Four of these hold a drone off the ground, and the crew swaps a bent one in the field, so 160 are needed a year. Heights are in mm from the ground: a rubber ferrule made for a 15 tube grips the lower end and puts a 20 thick sole beneath it, and a body socket with a 15.2 bore takes the upper end from 167 up to a stop at 222, where an M3 screw enters from one side at 214. A landing pushes up with 600 N, and drift adds 300 N sideways at the ground, outdoors in dew.

Ferrule and socket fix the outside at 15 mm, so alloy and wall are what is left to choose.

- The worst section is at the socket's mouth, 167 mm above the ground: 300 N × 167 mm = 50 N m. A wall of 1.5 mm has a section modulus of 196 mm³, which gives 256 MPa. The 600 N push on 64 mm² adds 9 MPa, so it is about 265 MPa in all.
- 6061 yields near 275 MPa, which leaves almost no margin. 7075-T6 yields near 480 MPa, and the leg then bends at about 550 N sideways.
- The tube is sawn to 202 mm, from the sole to the socket's stop, so the upward push goes into the stop and not into the screw.
- One 3.4 mm hole is drilled straight across, 194 mm from the lower end. The jig stops the upper end, 8 mm from the hole, because the screw has only 0.2 mm of play each way and the sawn length may be out by more. It lies inside the socket, away from the highest bending.
- Anodising protects it from dew.

CAD program (build123d, mm):

```python
"""Leg. z = 0 is the tube's lower end, 20 above the ground."""

from build123d import *

LEG_D = 15
LEG_WALL = 1.5
LEG_TOP = 222
FOOT = 20
LEG_LOCK_Z = 214
M3 = 3.4
UP = (Align.CENTER, Align.CENTER, Align.MIN)


def make_tube(d, bore, length):
    with BuildPart() as tube:
        Cylinder(d / 2, length, align=UP)
        if bore:
            Hole(bore / 2)
    return tube.part


with BuildPart() as leg:
    add(make_tube(LEG_D, LEG_D - 2 * LEG_WALL, LEG_TOP - FOOT))
    with Locations(Plane((0, 0, LEG_LOCK_Z - FOOT), z_dir=(0, 1, 0))):
        Hole(M3 / 2)

result = leg.part
```
